- Job: a cross member in a small rover's frame. It carries the drive that turns the arm's base, and the rear ends of two short rails under the arm.
- Datum: the middle of its length; left is positive.
- Side members: 38.1 mm square tube of 6061-T6, inner faces 259.8 mm apart, tops level with this member. Each has a 3.5 mm vent in its inner face, at mid-height, that opens into this member's end.
- Short rails: the same tube, butting on the front face at +75 and −75 mm. Each presses up or down with up to 420 N. Their closed hollows must breathe and drain through this member.
- Drive: two blocks hang against the underside on vertical M5 bolts, at +56 and +76 and at −72 and −85 mm. The bolts pass from top to bottom and must keep their tension. The drive pushes along the member with up to 800 N, 41 mm below its middle.
- Outdoors, with dust and rain. One a year.

The neighbours are 38.1 mm square tube of 6061-T6, so this member is sawn from the same stock with 2.4 mm walls. It welds to them without steps, and plain square ends at 259.8 mm suit the butt joints.

Strength is no issue. 420 N at 75 mm, with the ends 130 mm from the middle, bends it by 420 × 0.055 = 23 N m, and the drive's push adds 800 × 0.041 = 33 N m at most. Even with the bolt holes and a vent taken off the section that is about 20 MPa.

The bolts are the harder demand, as an M5 across a hollow tube would pull its walls together. Each of the four places therefore gets a 9.6 mm hole through both walls, for a 9.5 mm sleeve that is welded in and takes the clamping. At −72 and −85 mm this leaves 3.4 mm of wall between the holes.

Two 3.5 mm vents in the front face, at ±75 mm, open into the short rails behind their joints. At mid-height they would let the hollows breathe but not drain, as water could stand 14.9 mm deep below them. They therefore lie 14 mm below the middle, which leaves under 1 mm of water in the short rails. A third 3.5 mm hole, through the underside at −110 mm and clear of the drive's blocks, lets the water out of this member. The side members' vents stay at mid-height, as one part serves both sides, turned over.

The model, in FreeCAD:

```python
"""Worm rail."""

import FreeCAD as App
import Part
from FreeCAD import Vector

TUBE, TUBE_WALL, TUBE_R = 38.1, 2.4, 3
SLEEVES = {5: (9.525, 9.6), 6: (11.112, 11.2), 8: (14.287, 14.5), 12: (22.225, 22.5)}  # welded through a tube wherever a screw or pin crosses it: bar, hole
FRAME_W = 336
CROSS_L = FRAME_W - 2 * TUBE
VENT_D = 3.5  # vents behind the butt joints link the frame's hollows
VENT_Z, DRAIN_X = -14, -110  # the vents lie low, so that the short rails drain into this one, and it drains through its underside
DECK_RAIL_Y = 75
MOUNT_BOLTS, WORM_BLOCK_BOLTS = (56, 76), (-72, -85)
Y = Vector(0, 1, 0)
Z = Vector(0, 0, 1)


def drilled(shape, d, depth, points, way):
    """Holes that start at the points and run along way."""
    return shape.cut([Part.makeCylinder(d / 2, depth, p, way) for p in points])


def through(shape, d, points, z=200):
    return drilled(shape, d, 2 * z, [Vector(x, y, -z) for x, y in points], Z)


def rounded_bar(length, width, r):
    """Along x about the origin, with its long edges rounded."""
    bar = Part.makeBox(length, width, width, Vector(-length / 2, -width / 2, -width / 2))
    return bar.makeFillet(r, [e for e in bar.Edges if e.BoundBox.XLength > length / 2])


def square_tube(length):
    """Along x about the origin."""
    outside = rounded_bar(length, TUBE, TUBE_R)
    inside = rounded_bar(length, TUBE - 2 * TUBE_WALL, TUBE_R - TUBE_WALL)
    return outside.cut(inside)


rail = square_tube(CROSS_L)
rail = through(rail, SLEEVES[5][1], [(y, 0) for y in MOUNT_BOLTS + WORM_BLOCK_BOLTS])
rail = drilled(rail, VENT_D, 2 * TUBE_WALL, [Vector(y, -TUBE / 2, VENT_Z) for y in (-DECK_RAIL_Y, DECK_RAIL_Y)], Y)
rail = drilled(rail, VENT_D, 2 * TUBE_WALL, [Vector(DRAIN_X, 0, -TUBE / 2)], Z)

result = rail
Part.show(result)
```
